- Holds a sensor plate beside a robot gripper.
- Datum: the top face of the round gripper base, 75 mm across, and the gripper's axis. x points toward the sensors.
- Four M4 screws already hold the base, at x = ±12 and y = ±30.5 mm. They can be longer.
- The gripper's palm stands on the same face: 29 mm thick in y, and within x = ±32 mm up to 5 mm above the face. It is in place before this part and widens further up.
- Sensor plate: its back lies at x = 77 mm. Four M4 holes, 42 mm apart across and 32 mm in height, are centred 31 mm above the face.
- The open finger, 24 mm wide in y and centred, reaches x = 72 mm up to a height of 56 mm. Its wider tip starts at 57.5 mm.
- Load: 0.25 kg, and a knock of 50 N at 67 mm height.
- 1,000 a year.

The palm is wider above than at its foot, so a closed ring could not be lowered over it. I make the foot a fork that slides in from the side. Its slot is 30 mm wide, which leaves 0.5 mm on each side of the palm, and ends at x = 33 mm.

The fork lies under the base's own four screws and needs no others. From there the sheet runs out 64 mm wide and bends up, with its outer face at x = 77 mm.

4 mm 5052 sheet bends well at an inside radius of 4 mm. The upright's inner face is then at 73 mm, 1 mm outside the open finger. It stops 56 mm above the base, just below the fingertip.

Between the screws and the upright, the weakest section is the two fork arms, each at least 17 mm wide. The knock gives 50 N × 67 mm = 3.4 Nm, or 37 MPa, far below yield. Laser cutting and one bend make the part, but for the lower two holes of the upright. Their edges lie only 4.8 mm from the bend, which would pull them out of round, so they are drilled after it. All holes are plain 4.5 mm. The sensor plate's screws take nuts behind the upright, which clear the sides of the finger by 5 mm.

CAD program (CadQuery, mm):

```python
"""Side bracket. z = 0 is the underside of the gripper base, 39 mm below the brief's datum."""

import cadquery as cq

CLEARANCE = {2.5: 2.9, 3: 3.4, 4: 4.5, 6: 6.6, 10: 11, 12: 13.5}
TOOL_R = 37.5
GRIPPER_H, GRIPPER_SCREWS = 39, (24, 61)
PALM_NECK = 29
PALM_HALF = 14.5
BRACKET_T, BRACKET_X, BRACKET_W, BRACKET_TO = 4, 77, 64, 95
SIDE_SENSOR_Z = 70
SIDE_SCREWS = (42, 32)


def bent_section(plane, heel, corner, toe, t):
    """An L of sheet with an inside radius of one thickness: flat from x = heel to the outer corner (x, y), then upright to y = toe."""
    (x, y), way = corner, 1 if toe > corner[1] else -1
    return (
        cq.Workplane(plane)
        .moveTo(x - 2 * t, y)
        .lineTo(heel, y)
        .lineTo(heel, y + way * t)
        .lineTo(x - 2 * t, y + way * t)
        .tangentArcPoint((x - t, y + way * 2 * t), relative=False)
        .lineTo(x - t, toe)
        .lineTo(x, toe)
        .lineTo(x, y + way * 2 * t)
        .tangentArcPoint((x - 2 * t, y), relative=False)
        .close()
    )


def bracket_fork():
    """The fork that lies on the gripper's base, round the palm."""
    base = cq.Workplane("XY", origin=(0, 0, GRIPPER_H))
    tongue = base.box(BRACKET_X - 3 * BRACKET_T, BRACKET_W, BRACKET_T, centered=(False, True, False))
    palm = (
        base.center(PALM_NECK + 4 - 100 / 2, 0)
        .box(100, 2 * PALM_HALF + 1, BRACKET_T, centered=(True, True, False))
        .edges("|Z")
        .fillet(2)
    )
    screws = base.rarray(*GRIPPER_SCREWS, 2, 2).circle(CLEARANCE[4] / 2).extrude(BRACKET_T)
    return base.circle(TOOL_R).extrude(BRACKET_T).union(tongue).cut(palm).cut(screws)


side_holes = (
    cq.Workplane("YZ", origin=(BRACKET_X, 0, SIDE_SENSOR_Z))
    .rarray(*SIDE_SCREWS, 2, 2)
    .circle(CLEARANCE[4] / 2)
    .extrude(-BRACKET_T)
)

upright = bent_section(
    "XZ", BRACKET_X - 4 * BRACKET_T, (BRACKET_X, GRIPPER_H), BRACKET_TO, BRACKET_T
).extrude(BRACKET_W / 2, both=True)

result = bracket_fork().union(upright).cut(side_holes)
```
